A swing arm on an inspection cart carries a screen and a keyboard tray. This link is its first member, between two upright pivots.

Datum: the first pivot's axis, at mid-height of its knuckle.
- Start: the knuckle's flat, 17 mm from the axis, 31 mm wide and 84 mm high.
- End: a post whose axis is 382 mm away and whose middle is 124 mm higher. Its flat faces back, 17 mm before its axis, 31 mm wide and 54 mm high.
- Both flats are upright, parallel and of weldable steel.
- When someone leans on the tray at full reach, the start sees 370 N m of bending in the upright plane. With the arm folded sideways it sees 250 N m of twist. A push against the swing's stop gives 135 N m sideways.
- Two cables are clipped to one side.
- Needed: 50 a year.

Bending comes with twist, so the link is a closed tube; an open channel would give way in torsion. A stock S235 tube, 50 mm high, 30 mm wide and 2 mm thick, is sawn and welded to both flats.

Height goes where the larger moment is. The section modulus is about 3815 mm³, so 370 N m gives 97 MPa. Sideways, 135 N m gives about 47 MPa. The twist gives 250 000 / (2 x 1344 x 2) = 47 MPa of shear. Even all three at once would come to √((97 + 47)² + 3 x 47²) = 165 MPa, below the yield of 235.

The flats lie 348 mm apart with 124 mm of rise, so the tube slopes at 19.6° and is 369 mm long along its edges. Both ends are sawn at that same angle and stand upright against the flats. The slanted face is 50 / cos 19.6° = 53 mm high, which just fits the 54 mm post, and the 30 mm width fits the 31 mm flats.

The part in build123d (millimetres):

```python
"""Lower link. Drawn level along x from the middle of its start face, which lies 17 mm from the first pivot's axis; in place it rises at 19.6 degrees."""

import math
from build123d import *

TUBE_INNER_R = 2
KNUCKLE_FLAT = 17
LINK_W, LINK_H, LINK_T = 30, 50, 2
LOWER_REACH = 382
LOWER_RISE = 124


def outline(points, plane=Plane.XY):
    """A closed sketch; a third number rounds that corner."""
    if sum(a[0] * b[1] - b[0] * a[1] for a, b in zip(points, points[1:] + points[:1])) < 0:
        points = points[::-1]
    with BuildSketch(plane) as sketch:
        Polygon(*[p[:2] for p in points], align=None)
        for x, y, r in (p for p in points if len(p) > 2):
            fillet(sketch.vertices().sort_by_distance((x, y, 0))[0], r)
    return sketch.sketch


def box_section(w, h, plane, wall):
    with BuildSketch(plane) as section:
        RectangleRounded(w, h, TUBE_INNER_R + wall)
        RectangleRounded(w - 2 * wall, h - 2 * wall, TUBE_INNER_R, mode=Mode.SUBTRACT)
    return section.sketch


LOWER_SLOPE = math.degrees(math.atan2(LOWER_RISE, LOWER_REACH - 2 * KNUCKLE_FLAT))


def link_span(reach, rise):
    return math.hypot(reach - 2 * KNUCKLE_FLAT, rise)


w = LINK_W
h = LINK_H
length = link_span(LOWER_REACH, LOWER_RISE)
start = LOWER_SLOPE
end = LOWER_SLOPE

lean = lambda angle: h * math.tan(math.radians(angle))
with BuildPart() as part:
    extrude(box_section(w, h, Plane.YZ.offset(-2 * h), LINK_T), length + 4 * h)
    extrude(outline([(-lean(start), -h), (length - lean(end), -h), (length + lean(end), h), (lean(start), h)], Plane.XZ), w, both=True, mode=Mode.INTERSECT)

result = part.part
```
